- Lower corner cover of a pallet robot; 800 a year of this hand.
- Datum: centre of the corner's rounding; x out to the side, y out to the end, z from the floor.
- Covers z 40 to 172. From z 172 to 218 laser beams cross the corner: nothing may stand outside the line from (−100, −31) to (5, −161).
- Neighbouring hatches: faces at x 23 and y 26, ending at y −210 and x −156. Their slot backs are at x 3 and y −33.
- Lugs, tops z 215: M4 threads at (−137, −50) and (−117, −50); 5 mm pegs at (−14, −197) and (−14, −177). An upper cover lies on it at z 218.
- A steel guard inside, radius 46 at z 44 to 50, takes knocks.
- A bumper above reaches 78 from the datum.

This cover has to be skin, ledge and slot wall at once. One ABS moulding with 3 mm walls gives all three without joints.

The lower body has a 48 mm corner radius at the ledge. Facets lead from it to the hatch faces. At z 172 it steps in to the slot's back wall, which stays behind the beam line. A flange 32 mm wide turns inward at the top, rests on the lugs and carries the upper cover.

The lower walls taper by 1° toward the top, and all four holes point upward, so the mould opens vertically. The slot's wall leans in by 1° toward the top as well, so the steel on its outer face leaves upward and that on its inner face downward, and the mould needs no slides. The taper brings the radius to about 50 mm at the bottom, and the inside clears the guard by 1 mm. A knock bends the skin onto the steel.

Vacuum forming would need a cheaper tool at 800 a year, but every edge and hole would need trimming. I have not costed the two.

The model, in build123d:

```python
"""Corner skirt."""

import math
from functools import cache
from build123d import *

CLEARANCE = 40
LEDGE_Z, CEILING_Z = 172, 218  # the scan slot lies between them
CORNER_X = 377
CORNER_Y = 597
END_HALF, SIDE_HALF = 222, 388  # half lengths of the deck's end and side edges; its corners, the ears, step out from them at 45 degrees
DRAFT = 1
COVER_WALL = 3
SEAM = 2
SKIRT_R = 48
HATCH_X, HATCH_Y = 400, 623
SLOT_X, SLOT_Y = 380, 564  # the back of the scan slot
SLOT_CORNER = ((277, SLOT_Y + 2), (SLOT_X + 2, 436))  # the slot's back crosses the corner between these two points
COVER_FLANGE = 32
HATCH_T = 2
BEAM_X = 186  # in the middle of a Euro pallet's openings, EN 13698-1
WALL_T = 6
WALL_IN = BEAM_X - WALL_T / 2
WALL_HALF = SLOT_Y - HATCH_T
LUG = 30
LUG_L = 90
LUG_COVER = (12, 32)
CLEAR = {3: 3.4, 4: 4.5, 5: 5.5, 6: 6.6, 8: 9, 10: 11, 12: 13.5}


def tan(degrees):
    return math.tan(math.radians(degrees))


def outline(points):
    """A face through corners (x, y) or (x, y, radius)."""
    flat = [p[:2] for p in points]
    area = sum(a[0] * b[1] - a[1] * b[0] for a, b in zip(flat, flat[1:] + flat[:1]))
    with BuildSketch(mode=Mode.PRIVATE) as sketch:
        Polygon(*(flat if area > 0 else flat[::-1]), align=None)
        for x, y, radius in (p for p in points if len(p) > 2 and p[2]):
            fillet(sketch.vertices().sort_by_distance((x, y, 0))[0], radius)
    return sketch.sketch


def shifted(points, by, closed=True):
    """A line of corners moved to its left, with its radii kept concentric."""
    moved = []
    for k, p in enumerate(points):
        here = Vector(p[:2])
        before = (here - Vector(points[k - 1][:2])).normalized()
        after = (Vector(points[(k + 1) % len(points)][:2]) - here).normalized()
        if not closed:
            before, after = (after if k == 0 else before), (before if k == len(points) - 1 else after)
        spot = here + Vector(0, 0, 1).cross(before + after) * (by / (1 + before.dot(after)))
        moved.append((spot.X, spot.Y, *[max(r - math.copysign(1, before.cross(after).Z) * by, 0) for r in p[2:]]))
    return moved


def drafted(points, z0, z1, inset0, inset1):
    """A solid between two heights over an anticlockwise outline, drawn in by so much at each."""
    with BuildPart(mode=Mode.PRIVATE) as solid:
        loft([Pos(0, 0, z) * outline(shifted(points, by)) for z, by in ((z0, inset0), (z1, inset1))], ruled=True)
    return solid.part


def holes(places, d, depth=None, on=Plane.XY):
    with Locations(on), Locations(*places):
        Hole(d / 2, depth)


SEAM_U, SEAM_V = END_HALF + SEAM - CORNER_X, SIDE_HALF + SEAM - CORNER_Y
END_LUG = (WALL_IN + LUG_L / 2, WALL_HALF - LUG / 2)
SIDE_LUG = (SLOT_X - HATCH_T - LUG / 2, SIDE_HALF)
COVER_SCREWS = [(END_LUG[0] + t - CORNER_X, END_LUG[1] - CORNER_Y) for t in LUG_COVER]  # reached from an end hatch
COVER_PEGS = [(SIDE_LUG[0] - CORNER_X, SIDE_LUG[1] + t - CORNER_Y) for t in LUG_COVER]


def corner_plan(radius, past=0):
    """An ear of the body from seam to seam, with the facets that lead to the hatches; it may run on past the seams."""
    u, v = HATCH_X - CORNER_X, HATCH_Y - CORNER_Y
    return [(SEAM_U - past, SEAM_V - past), (u - past, SEAM_V - past), (radius, SEAM_V + radius - u, 5), (radius, radius, radius),
            (SEAM_U + radius - v, radius, 5), (SEAM_U - past, v - past)]


def slot_plan(past=0):
    (u0, v0), (u1, v1) = [(x - CORNER_X, y - CORNER_Y) for x, y in SLOT_CORNER]
    return [(SEAM_U - past, SEAM_V - past), (u1, SEAM_V - past), (u1, v1, 8), (u0, v0, 8), (SEAM_U - past, v0)]


@cache
def skirt_body(wall=0):
    """A lower corner cover as a solid, or the room in it; the ledge is z = 0."""
    low, high, past = CLEARANCE - LEDGE_Z - wall, CEILING_Z - LEDGE_Z - wall, 4 * wall
    with BuildPart(mode=Mode.PRIVATE) as body:
        add(drafted(corner_plan(SKIRT_R, past), low, -wall, wall + low * tan(DRAFT), wall - wall * tan(DRAFT)))
        add(drafted(slot_plan(past), -wall, high, wall, wall + high * tan(DRAFT)))
    return body.part


def behind_the_flange():
    return outline(shifted(slot_plan(2 * COVER_FLANGE), COVER_FLANGE))


@cache
def make_corner_skirt():
    with BuildPart() as skirt:
        add(skirt_body())
        add(skirt_body(COVER_WALL), mode=Mode.SUBTRACT)
        extrude(behind_the_flange(), CEILING_Z, mode=Mode.SUBTRACT)
        holes(COVER_SCREWS, CLEAR[4])
        holes(COVER_PEGS, CLEAR[5])
    return skirt.part


result = make_corner_skirt()
```
